- Holds 17 kg of petrol, about 23 litres, for an unmanned aircraft's engine.
- Stands on a flat deck with openings in it. Datum: centre of the tank's footprint, y aft.
- Room above the deck: 360 mm wide, 680 mm long, 145 mm high. Only the fittings may rise above that, on the centre line.
- Two hold-down bands, 50 mm wide, cross the top at y −20 and +200.
- Fuel pick-up and filler sit in rubber grommets for 24 mm holes. They pass through the middle of the bands.
- Loads: 2 g, sloshing and engine vibration.
- 20 a year.

A leak is the failure that matters, so I want a hollow body with no seams. Rotational moulding in HDPE gives that, resists petrol and suits 20 pieces a year. A tank welded from sheet would have a seam along every edge.

The outside is 330 × 600 × 136 mm with a 4 mm wall, which leaves about 23 litres. The two mould halves part at mid-height, and the sides draft 2° from there. Corners are 48 mm in plan and the top and bottom edges 28 mm, so the powder can build an even wall.

Large flat faces bulge under fuel load. Two grooves, 8 mm deep, therefore cross the top and the bottom at y ±80, clear of both bands. The two 24 mm holes are drilled after moulding, on the centre line where the bands cross.

The model, in FreeCAD:

```python
"""Fuel tank. The origin lies at mid-height, 68 mm above the deck."""

import math
import FreeCAD as App
import Part
from FreeCAD import Vector

PORT_D = 24
TANK = (330, 600, 136)
TANK_R = 28
TANK_WALL = 4
TANK_DRAFT = 2
TANK_BEAD_R, TANK_BEAD_DEPTH, TANK_BEAD_Y = 30, 8, 80  # stiffening beads
STRAP_Y = (-20, 200)
UP, DOWN = Vector(0, 0, 1), Vector(0, 0, -1)


def rounded_rectangle(width, length, r, z):
    x, y = width / 2 - r, length / 2 - r
    corners = [(x, y), (-x, y), (-x, -y), (x, -y)]
    arcs = [Part.makeCircle(r, Vector(cx, cy, z), UP, 90 * k, 90 * k + 90) for k, (cx, cy) in enumerate(corners)]
    edges = []
    for a, b in zip(arcs, arcs[1:] + arcs[:1]):
        edges += [a, Part.makeLine(a.Vertexes[-1].Point, b.Vertexes[0].Point)]
    return Part.Wire(edges)


def tank_form(inset):
    """Two drafted halves that meet on the mould's parting."""
    width, length, height = (s - 2 * inset for s in TANK)
    r = TANK_R + 20 - inset
    draw = height / 2 * math.tan(math.radians(TANK_DRAFT))
    half = Part.makeLoft([
        rounded_rectangle(width, length, r, 0),
        rounded_rectangle(width - 2 * draw, length - 2 * draw, r - draw, height / 2),
    ], True, True)
    half = half.makeFillet(TANK_R - inset, [e for e in half.Edges if e.CenterOfMass.z > height / 2 - 0.01])
    for y in (-TANK_BEAD_Y, TANK_BEAD_Y):
        at = Vector(-width, y, TANK[2] / 2 + TANK_BEAD_R - TANK_BEAD_DEPTH)
        half = half.cut(Part.makeCylinder(TANK_BEAD_R + inset, 2 * width, at, Vector(1, 0, 0)))
    return half.fuse(half.mirror(Vector(0, 0, 0), UP))


outside, inside = tank_form(0), tank_form(TANK_WALL)
tank = outside.cut(inside)
for y in STRAP_Y:
    tank = tank.cut(Part.makeCylinder(PORT_D / 2, 14 + 4, Vector(0, y, TANK[2] / 2 + 4), DOWN))

result = tank
Part.show(result)
```
